- Upright pivot for a plastic door on a machine's base; pushed in from above during assembly.
- Heights are from the top of the base plate, which is 10 mm thick.
- In the plate: a polymer bush with 3.06 mm bore, from +0.75 to -4.25. Its flange carries the door's weight. Below it the hole is 4.5 mm wide.
- Door knuckles, bore 3.2 mm: 0.8 to 12 and 128 to 140.
- Fixed lug, bore 3.2 mm: 140.5 to 144.5, with free room above.
- A push-on washer for a 3 mm shaft, 1.3 mm thick, secures the rod under the plate.
- Door: about 0.3 kg, centre of mass 200 mm from the hinge, opened by hand.
- 3,000 a year.

The bores call for 3 mm, so the question is whether 3 mm is enough. The door's weight pulls with 0.3 x 9.81 x 200 / 128 = 4.6 N at each knuckle. The upper knuckle's middle lies 8.5 mm from the lug's, which gives 39 N mm and about 15 MPa in the rod. That is far below what stainless wire bears.

Wire of 304 is bought to size, needs no plating that would wear off in the bores, and is cut and headed in one quick operation. The head is 5 mm across and 1.5 mm high. It rests on the lug, cannot pass the 3.2 mm bore, and stops the rod from dropping.

Under the head the rod is 157.5 mm long: 144.5 down to the plate, 10 through it, and 3 beyond for the washer to grip.

The part in build123d (millimetres):

```python
"""Hinge rod. z = 0 is the face under its head, 144.5 mm above the plate's top, and the rod runs down from there. PLATE_TOP and HINGE_LUG are heights above the floor."""

from math import radians, tan
from build123d import *

TOP = Plane.XY
PLATE_TOP = 70
PLATE_T = 10
HINGE_ROD_D = 3
HINGE_HEAD = (5, 1.5)
HINGE_LUG = (210.5, 214.5)


def bosses(places, d, plane, start, end, draft=0, mode=Mode.ADD):
    """Round bosses of diameter d at start."""
    frames = [Plane(plane.from_local_coords((*p, start)), plane.x_dir, plane.z_dir * (1 if end > start else -1)) for p in places]
    h = abs(end - start)
    add([Solid.make_cone(d / 2, d / 2 - h * tan(radians(draft)), h, f) if draft else Solid.make_cylinder(d / 2, h, f) for f in frames], mode=mode)


with BuildPart() as rod:
    bosses([(0, 0)], HINGE_ROD_D, TOP, 0, PLATE_TOP - PLATE_T - 3 - HINGE_LUG[1])
    bosses([(0, 0)], HINGE_HEAD[0], TOP, 0, HINGE_HEAD[1])

result = rod.part
```
